- Keeps a suspension lever from sliding off the inner end of its pivot sleeve.
- The sleeve ends in a hexagon, 46 mm across flats with 3 mm corner radii, and has a 25 mm bore.
- The lever's hub is 90 mm across and 40 mm thick. It sits on that hexagon against a shoulder, and its free face stands 0.5 mm beyond the sleeve's end.
- A spring bar, hexagonal, 20 mm across flats, runs out through the bore and twists a little.
- All torque goes through the hexagon. This part sees only axial load and must leave no play. Besides vibration it takes the outward side thrust of the suspension arm on the sleeve's other end: the lever, running against the hull's bearing, is all that stops sleeve and arm from moving outward. Allow 4.5 kN: half the laden vehicle's 13 kN on one arm, skidding sideways at a friction of 0.7.
- Inside a closed hull; taken off with hand tools.
- 120 a year.

A flat ring clamps the lever against its shoulder. Because the sleeve ends 0.5 mm short of the lever's face, the ring bears on the lever first, and the screws pull the play out.

It is 66 mm across. The hexagon's corners reach about 26 mm from the centre, so the ring still overlaps the lever by nearly 7 mm there. The 25 mm hole matches the sleeve's bore and clears the bar's 23 mm corners.

Three 6.6 mm holes for M6 lie on a 19 mm radius, in line with three of the hexagon's corners, where the sleeve has most metal for threads. They pull 7 mm inside the lever's edge, and so bend the ring. Tightened to 4 N m, with thread lock, each pulls about 3.3 kN: 10 kN in all, over twice the side thrust. That loads the ring's section with 10 kN x 7 mm / 2π = 11 N m, and 5 mm of S235, less a hole, yields right through only at 20 N m. So 5 mm is enough, but not for the 10 N m usual for M6: that would put 28 N m on the section and dish the ring. It is laser cut, drilled and zinc plated.

CAD program (CadQuery, mm):

```python
"""Lever ring."""

import cadquery as cq

CLEAR = {3: 3.4, 4: 4.5, 5: 5.5, 6: 6.6, 8: 9, 10: 11, 12: 13.5, 16: 17.5, 20: 22}  # ISO 273, medium
PIVOT_SEAL = (66, 9)
SLEEVE_BORE = 25
SLEEVE_SCREW_R = 19
RING_T = 5
COLLAR_D = PIVOT_SEAL[0]


ring = (
    cq.Workplane("XY")
    .circle(COLLAR_D / 2)
    .circle(SLEEVE_BORE / 2)
    .polarArray(SLEEVE_SCREW_R, 0, 360, 3)
    .circle(CLEAR[6] / 2)
    .extrude(RING_T)
)

result = ring
```
